A needle valve in an aluminium casting needs a hard place to shut on. The needle has a 60 degree cone with a 2 mm flat tip and may be screwed down with 1 kN. The seat goes into a pocket 6.5 mm in diameter and 6 mm deep, measured from the end toward the needle; the last 0.5 mm is only 6.3 mm across, and a 4 mm oil hole continues below. Oil flows either way. With the needle open, up to 172 bar can push the seat out of its pocket, and nothing else stands over it. One is used in each of 20,000 motors a year, in oil at up to 80 °C.

The push-out force decides the fit. At worst it is 17.25 MPa over a 6.56 mm circle, about 580 N. I make the rim 6.56 mm, nominally 0.06 mm over its pocket, and press it in dry; at the loosest fit it should still hold an estimated 765 N, to be confirmed by pressing out samples.

The 4 mm hole matches the casting's. Its mouth opens to 4.6 mm in a cone of the needle's own angle. Under 1 kN this land bears 1,000 N on 4.05 mm² of projected area, about 250 MPa, which steel takes and the casting would not.

The last millimetre of the rim tapers to 5.9 mm. This starts the piece straight and clears the narrow foot of the pocket.

It is turned from free-cutting steel bar. Rim, hole and land are cut in one chucking so that the needle meets the land squarely.

The model, in FreeCAD:

```python
"""Valve seat. z = 0 is the face toward the needle, which shuts on the conical land in its mouth."""

from math import radians, tan
import FreeCAD as App
import Part
from FreeCAD import Vector

SEAT_D, SEAT_MOUTH, SEAT_OD, SEAT_LEN, SEAT_GRIP = 4, 4.6, 6.5, 6, 0.06  # steel seat, pressed in dry; its fit holds it against reversed flow
SEAT_END = 5.9
SEAT_LEAD = 1
NEEDLE_CONE = 60
CONE_RISE = 0.5 / tan(radians(NEEDLE_CONE / 2))


def turned(*profile):
    """A solid of revolution about Z from (diameter, z) corners."""
    points = [Vector(d / 2, 0, z) for d, z in profile]
    face = Part.Face(Part.makePolygon(points + points[:1]))
    return face.revolve(Vector(0, 0, 0), Vector(0, 0, 1), 360)


outer = SEAT_OD + SEAT_GRIP

result = turned((SEAT_MOUTH, 0), (outer, 0), (outer, SEAT_LEAD - SEAT_LEN), (SEAT_END, -SEAT_LEN), (SEAT_D, -SEAT_LEN),
                (SEAT_D, (SEAT_D - SEAT_MOUTH) * CONE_RISE))
Part.show(result)
```
